- Carries the bell and propeller of a drone's lift motor in two bearings.
- Datum: the lower face of the lower bearing, z up.
- Bearings: two 6001, bore 12, with a spacer between their inner rings; the stack ends at z 29. The fixed post round them ends there too.
- An M5 screw with a 15 mm washer comes from below and must clamp the inner rings.
- Bell: its roof rests at z 36, is 4 thick and has a 16 mm bore. Two M4 screws hold it, at x ±15.
- Propeller hub: on the bell, bore 16.05, to be centred as well. Four M4 screws at 45 degrees on a 15 mm radius come down through hub and bell.
- Room below the bell: the fixed stator's core has a 40 mm bore and ends at z 33; its windings begin at a radius of 28.
- 213 N upward, 3,000 rpm. Slides out for bearing changes.
- Pesticide mist. 4,000 a year.

Thrust pulls this shaft upward, out of its bearings, so the screw in its lower end is what holds the propeller on. The shaft stops at z 0.5, half a millimetre short of the bearing's face. The washer therefore bears on the inner ring and clamps rings and spacer against a 16 mm shoulder at the top. The M5 thread is 12 mm deep.

The journal is 11.99 mm, a sliding fit, so the shaft draws out of its bearings without a press.

A flange 38 mm across and 5 mm thick takes all six M4 threads. It starts 2 mm above the fixed post and stays 9 mm inside the windings. The stator's core is closer: it reaches 2 mm up past the flange's lower face, and the rim turns 1 mm clear of it, so the flange can't grow. Bell and hub are clamped onto it together, so the motor's torque goes straight between them and not down the shaft. A pilot of 15.98 mm rises 7 mm, through the bell and 3 mm into the hub, and centres both.

It is turned from stainless 303, which cuts freely and needs no coating. The flange is drilled and tapped in a jig.

The part in CadQuery (millimetres):

```python
"""Motor shaft."""

from math import cos, radians, sin
import cadquery as cq


def polar(radius, angle):
    return radius * cos(radians(angle)), radius * sin(radians(angle))


PITCH = {4: 0.7, 5: 0.8}
POST_TOP = 60
BEARING = (12, 28, 8)  # 6001
LOWER_BEARING = 31
BELL_ROOF = 67
BELL_TOP = 71
SHAFT_END, SHAFT_FLANGE, SHAFT_HEAD, SHAFT_THREAD = LOWER_BEARING + 0.5, (38, 5), (16, 3), 12
HUB_SCREWS, BELL_SCREWS = [polar(15, a) for a in (45, 135, 225, 315)], [(15, 0), (-15, 0)]


def turned(profile):
    """A (radius, height) profile turned about the Z axis."""
    return cq.Workplane("XZ").polyline(profile).close().revolve(360, (0, 0, 0), (0, 1, 0))


def tapped(z, size, deep):
    """A tapped hole's cutter, upwards from z on the axis."""
    pitch = PITCH[size]
    r, depth = (size - pitch) / 2, deep + 3 * pitch
    return turned([(0, z), (size / 2, z), (size / 2, z + deep), (r, z + deep), (r, z + depth), (0, z + depth + 0.6 * r)])


PILOT_R = SHAFT_HEAD[0] / 2
SHAFT_R, SHAFT_PILOT, FLANGE_Z, SHAFT_TOP = BEARING[0] / 2 - 0.005, PILOT_R - 0.01, BELL_ROOF - SHAFT_FLANGE[1], BELL_TOP + SHAFT_HEAD[1]
SHAFT_PROFILE = [(0, SHAFT_END), (SHAFT_R - 0.4, SHAFT_END), (SHAFT_R, SHAFT_END + 0.4), (SHAFT_R, POST_TOP), (PILOT_R, POST_TOP), (PILOT_R, FLANGE_Z),
                 (SHAFT_FLANGE[0] / 2, FLANGE_Z), (SHAFT_FLANGE[0] / 2, BELL_ROOF), (SHAFT_PILOT, BELL_ROOF), (SHAFT_PILOT, SHAFT_TOP - 0.5), (SHAFT_PILOT - 0.5, SHAFT_TOP), (0, SHAFT_TOP)]


def make_motor_shaft():
    """The hub's screws pass the bell into its flange. It slides into the bearings, and the screw in its end clamps their inner rings and spacer.
    The brief's datum, the lower face of the lower bearing, lies at z = 31 here."""
    flange_holes = (
        cq.Workplane("XY", origin=(0, 0, BELL_ROOF))
        .pushPoints(HUB_SCREWS + BELL_SCREWS)
        .circle(4 / 2)
        .extrude(-(SHAFT_FLANGE[1] + 1.5))
    )
    return turned(SHAFT_PROFILE).cut(tapped(SHAFT_END, 5, SHAFT_THREAD)).cut(flange_holes)


result = make_motor_shaft()
```
